- Closes one side of a swinging arm and carries its belt drive, so that both come off together. 60 a year.
- Origin: the arm's pivot; x toward the nose, y up.
- Housing: recess 360 × 67, corners R7.5, x −30.5 to 329.5, 6 deep; M4 threads at (−24, ±27), (10, −27), (115, 27), (323, ±27).
- Keep free: the notch (110, −36), (138, −1), (247, −1), (282, −36).
- Outside: NEMA 23 motor at (62, 0), pilot 38.1, screws on a 47.14 square, 0.7 kg; jack block, M4 at (274, 8) and (274, 23); cable post, M4 at (0, −11.5).
- Inside: wheel pins at (96, −13) and (304, −15.5); a third slides from x 286 to 306 at y 15.5. Each has a foot 12 across flats with an M4 thread, and must not turn.
- Belt: 21 N, 16 mm from the inner face.

The recess sets 6 mm of thickness for a flush face. That suits the threads too: M4 right through 6 mm is one and a half diameters. Milled 6061 keeps the swinging mass low, and anodising resists handling.

The outline stands 0.15 mm inside the recess all round, so the plate drops in, and it follows the notch. Six 4.5 mm holes take the screws.

The motor centres in a 38.2 mm bore, so its four screws only clamp.

Each wheel pin stands in a groove 12.2 mm wide and 1.5 mm deep. The groove holds its flats while the M4 screw is tightened from outside, and 4.5 mm of plate remains under it. Pull on both strands makes at most 42 N, or 0.7 N m at the groove's floor, which the clamped foot takes easily.

For the third pin the groove is longer, with a 4.5 mm slot that gives the 20 mm of movement. It runs along x, in line with the jack block.

CAD program (OpenSCAD, mm):

```openscad
// Arm plate. Closes the housing on the left, and carries the NEMA 23 motor and the idlers.

$fn = 96;

eps = 0.01;
BOTH = [-1, 1];
CLEARANCE = 4.5;  // M4
ARM_TAIL = -33;
ARM_NOSE = 332;
ARM_H = 72;
ARM_W = 48;
ARM_CORNER = 10;
ARM_RIM = 2.5;
NOTCH = [[110, -ARM_H / 2], [282, -ARM_H / 2], [247, -1], [138, -1]];
NOTCH_FILLET = 3.5;
ARM_PLATE_T = 6;
ARM_PLATE_PLAY = 0.15;
ARM_PLATE_Z = ARM_W - ARM_PLATE_T;
ARM_SCREWS = [[-24, 27], [-24, -27], [115, 27], [10, -27], [323, 27], [323, -27]];
MOTOR_AT = [62, 0];
MOTOR_PITCH = 47.14;
MOTOR_PILOT = 38.1;
MOTOR_PILOT_PLAY = 0.1;
MOTOR_HOLES = [for (s = BOTH, t = BOTH) [s, t] * MOTOR_PITCH / 2];
IDLERS = [[96, -13], [304, -15.5], [294, 15.5]];  // rear, nose, tensioner
TENSION_TRAVEL = [-8, 12];  // 4.7 less to 10.5 more of path
JACK_AT = [274, IDLERS[2].y];
JACK_HOLES = [for (s = BOTH) [0, s * 7.5]];
ARM_PLATE_TAPS = [
    for (p = MOTOR_HOLES) MOTOR_AT + p,
    for (p = JACK_HOLES) JACK_AT + p
];
IDLER_GROOVE_W = 12.2;
IDLER_GROOVE_DEPTH = 1.5;
IDLER_GROOVE_RUN = 4;
IDLER_TRAVELS = [[0, 0], [0, 0], TENSION_TRAVEL];
IDLER_GROOVES = [
    for (i = [0 : 2])
        [for (j = [0 : 1]) IDLERS[i] + [IDLER_TRAVELS[i][j] + BOTH[j] * IDLER_GROOVE_RUN, 0]]
];
MOTOR_CABLE_D = 7;
CLIP_REACH = 8;
ARM_CLIP_AT = [0, -MOTOR_CABLE_D / 2 - CLIP_REACH];  // screw of the clip that holds the motor cable on the pivot's axis

// Between the centres of its ends.
module slot(start, end, width) {
    hull()
        for (p = [start, end])
            translate(p) circle(d = width);
}

module holes(points, d) {
    for (p = points)
        translate(p) circle(d = d);
}

module arm_outline(inset) {
    r = ARM_CORNER - inset;
    offset(r = r)
        translate([ARM_TAIL + ARM_CORNER, -ARM_H / 2 + ARM_CORNER])
            square([ARM_NOSE - ARM_TAIL - 2 * ARM_CORNER, ARM_H - 2 * ARM_CORNER]);
}

// Rounded at the top, sharp where it opens the lower edge.
module arm_notch() {
    hull() {
        offset(r = NOTCH_FILLET) offset(delta = -NOTCH_FILLET) polygon(NOTCH);
        polygon([NOTCH[0], NOTCH[1], (NOTCH[2] + NOTCH[3]) / 2]);
    }
}

module plate_profile() {
    difference() {
        arm_outline(ARM_RIM + ARM_PLATE_PLAY);
        arm_notch();
        translate(MOTOR_AT) circle(d = MOTOR_PILOT + MOTOR_PILOT_PLAY);
        translate(IDLERS[2])
            slot([TENSION_TRAVEL[0], 0], [TENSION_TRAVEL[1], 0], CLEARANCE);
        holes(concat(ARM_PLATE_TAPS, [ARM_CLIP_AT]), 4);
        holes(concat([IDLERS[0], IDLERS[1]], ARM_SCREWS), CLEARANCE);
    }
}

difference() {
    translate([0, 0, ARM_PLATE_Z])
        linear_extrude(ARM_PLATE_T) plate_profile();
    translate([0, 0, ARM_PLATE_Z - eps])
        linear_extrude(IDLER_GROOVE_DEPTH + eps)
            for (ends = IDLER_GROOVES)
                slot(ends[0], ends[1], IDLER_GROOVE_W);
}
```
